Needed: one sixth of a flat, see-through shield that keeps dropped tools and dirt off valves and hoses, while gauges below stay readable. Coordinates start at the machine's axis, x outward along the edge shared with the neighbour that mirrors this piece.

- That edge, at y = 0, is cemented to the mirrored piece, which must be the same part turned over.
- The other neighbour lies beyond a line at 60°, joined by an H-shaped strip with a 2 mm web.
- Hoses pass through the middle: stay 300 mm clear of the axis. Outward, cover everything up to 1,200 mm from it.
- Frame screws M6 at (540, 510) and (1,045, 510).
- A handle with M6 screws at (690, 312) and (810, 312).
- Oil mist; lifted off by hand for service.
- 48 a year.

A dropped spanner would crack acrylic or glass, so the pane is clear polycarbonate, 6.35 mm thick. Its area is 0.81 m², which at 1,200 kg/m³ makes 6.2 kg; a cemented pair with its handles, at about 13 kg, can still be lifted by hand.

The outline is all straight lines, routed from flat sheet in one pass with the holes. It has no top or bottom side, so the same piece turned over makes the other half of the pair.

The edge at 60° stands 1.5 mm back from the dividing line. Two neighbours leave 3 mm between them, room for the strip's 2 mm web and some thermal growth. The inner edge lies 301 mm from the axis and leaves the opening for the hoses.

The four holes are 7 mm for M6 screws, so the sheet can shift a little on its frame. The outer corners are cut back to 1,341 mm from the axis at most.

The model, in build123d:

```python
"""Pane."""

from functools import cache
from math import radians, tan
from typing import NamedTuple
from build123d import *

PANE_THICK = 6.35
PANE_GAP = 1.5
PANE_HOLE = 7
PANE_INSIDE, PANE_SEAM, PANE_CORNER, PANE_EDGE = 300, 1300, 330, (1295, 308)
RAILS = (540, 1045)
RAIL_HALF = 510
HANDLE_AT = (750, 312)
HANDLE_SPAN = 120
Z = Vector(0, 0, 1)
BOTH = (1, -1)


def facing(at, way, x_dir=None):
    """The place of a piece whose own z points this way."""
    return Location(Plane(origin=at, z_dir=way, x_dir=x_dir))


class Bore(NamedTuple):
    """A drilled hole, with a thread (size, pitch, depth) and a flat recess (diameter, depth) if it has them."""

    at: tuple
    along: Vector
    d: float
    depth: float
    thread: tuple = None
    recess: tuple = None


@cache
def hole_shape(d, depth, thread, recess):
    steps = [step for step in (recess, thread and thread[::2], (d, depth)) if step]
    points, z = [(0, -0.5)], -0.5
    for across, deep in steps:
        points += [(across / 2, z), (across / 2, deep)]
        z = deep
    with BuildPart() as hole:
        revolve(outline([*dict.fromkeys(points), (0, depth + d / 2 / tan(radians(59)))], Plane.XZ))
    return hole.part


def drill(bores):
    add([hole_shape(*b[2:]).moved(facing(b.at, b.along)) for b in bores], mode=Mode.SUBTRACT)


def outline(points, plane=Plane.XY, rounds=()):
    """A closed sketch through points; rounds lists (corner, radius)."""
    with BuildSketch() as sketch:
        with BuildLine():
            Polyline(*points, close=True)
        make_face()
        for corner, radius in rounds:
            fillet(sketch.vertices().sort_by_distance(corner)[0], radius)
    return plane * sketch.sketch


CUBES = [(x, side * RAIL_HALF) for x in RAILS for side in BOTH]
HANDLE_FEET = [(HANDLE_AT[0] + end * HANDLE_SPAN / 2, side * HANDLE_AT[1]) for side in BOTH for end in BOTH]
PANE_HOLES = [p for p in CUBES + HANDLE_FEET if p[1] > 0]


def pane_face():
    seam = [(Rot(0, 0, 60) * Pos(r, -across)).position for r, across in ((2 * PANE_INSIDE, PANE_GAP), (PANE_SEAM, PANE_GAP), (PANE_SEAM, PANE_CORNER))]
    return outline([(seam[0].X, 0), (PANE_EDGE[0], 0), PANE_EDGE, *((p.X, p.Y) for p in seam[::-1])])


with BuildPart() as pane:
    extrude(pane_face(), PANE_THICK, dir=Z)
    drill([Bore((*p, 0), Z, PANE_HOLE, PANE_THICK + 1) for p in PANE_HOLES])

result = pane.part
```
